Please design a small link that steadies an upright tube against a rod beside it, at the stern of an underwater vehicle. Six a year, in sea water.

Both are of 316 stainless and vertical. The tube is 22 mm in diameter, the rod 8 mm, and their axes are 48.2 mm apart. The link belongs to the rod's welded assembly. That assembly is lowered over the tube from above and has to come off again, so the link may be joined to the rod but not to the tube. On its way down it passes the flat end of a painted foam float, which stands beyond the rod, 8 mm from the rod's axis.

A knock on the tube's top reaches the link as up to 185 N, level, from any side. Ropes and hands pass here, so no corners.

It works in its own plane, so a flat plate will do. I cut it by laser from 3 mm 316, which welds to the rod without mixing metals.

The outline is two circles joined by their tangents, 30 mm round the tube and 14 mm round the rod. That leaves a rim of 3.6 mm at the tube's hole and 2.9 mm at the rod's, and no corners in the outline to catch a rope.

A 16 mm end would touch the float, with no gap at all; the 14 mm end leaves a gap of 1 mm. The plate's upper and lower edges come square and sharp from the laser, so I round them to 0.5 mm all along the outline, for the hands and ropes.

The rod's hole is 8.2 mm, a close fit for the weld. The tube's is 22.8 mm: loose enough to slide down over it, tight enough to stop it swaying.

The worst load is crosswise: 185 N x 48.2 mm = 8.9 N m at the rod's hole. The section there has a modulus of 78 mm³, so the stress is 114 MPa, a little over half the yield of annealed 316, about 205 MPa.

The part in CadQuery (millimetres):

```python
"""Brace. From the tube (the mast) at the origin to the rod (the top rail's stern leg), 48.2 mm away along x; both stand along z."""

import math
import cadquery as cq

ROD_D = 8
TAB_T = 3
TOP_RAIL_X = (-450, -104)
TOP_RAIL_Y = ROD_D / 2
MAST_X = -498
MAST_D = 22
BRACE_RIM = 4
BRACE_ROD_RIM = 3  # the rod's end clears the float by 1 mm
BRACE_EDGE = 0.5  # the outline's edges are rounded for hands and ropes
WELD_PLAY = 0.2


def tapered_bar(first, second, length):
    """Two circles a length apart along x, and the tangents between them."""
    slope = math.asin((first - second) / (2 * length))
    (x2, y2), (x1, y1) = [
        (x + d / 2 * math.sin(slope), d / 2 * math.cos(slope)) for x, d in ((length, second), (0, first))
    ]
    return (
        cq.Workplane("XY")
        .moveTo(x1, y1)
        .lineTo(x2, y2)
        .threePointArc((length + second / 2, 0), (x2, -y2))
        .lineTo(x1, -y1)
        .threePointArc((-first / 2, 0), (x1, y1))
        .close()
    )


reach = math.hypot(TOP_RAIL_X[0] - MAST_X, TOP_RAIL_Y)
brace = (
    tapered_bar(MAST_D + 2 * BRACE_RIM, ROD_D + 2 * BRACE_ROD_RIM, reach)
    .extrude(TAB_T)
    .faces("|Z")
    .edges()
    .fillet(BRACE_EDGE)
    .faces(">Z")
    .workplane(origin=(0, 0, 0))
    .hole(MAST_D + 4 * WELD_PLAY)
    .pushPoints([(reach, 0)])
    .hole(ROD_D + WELD_PLAY)
)

result = brace
```
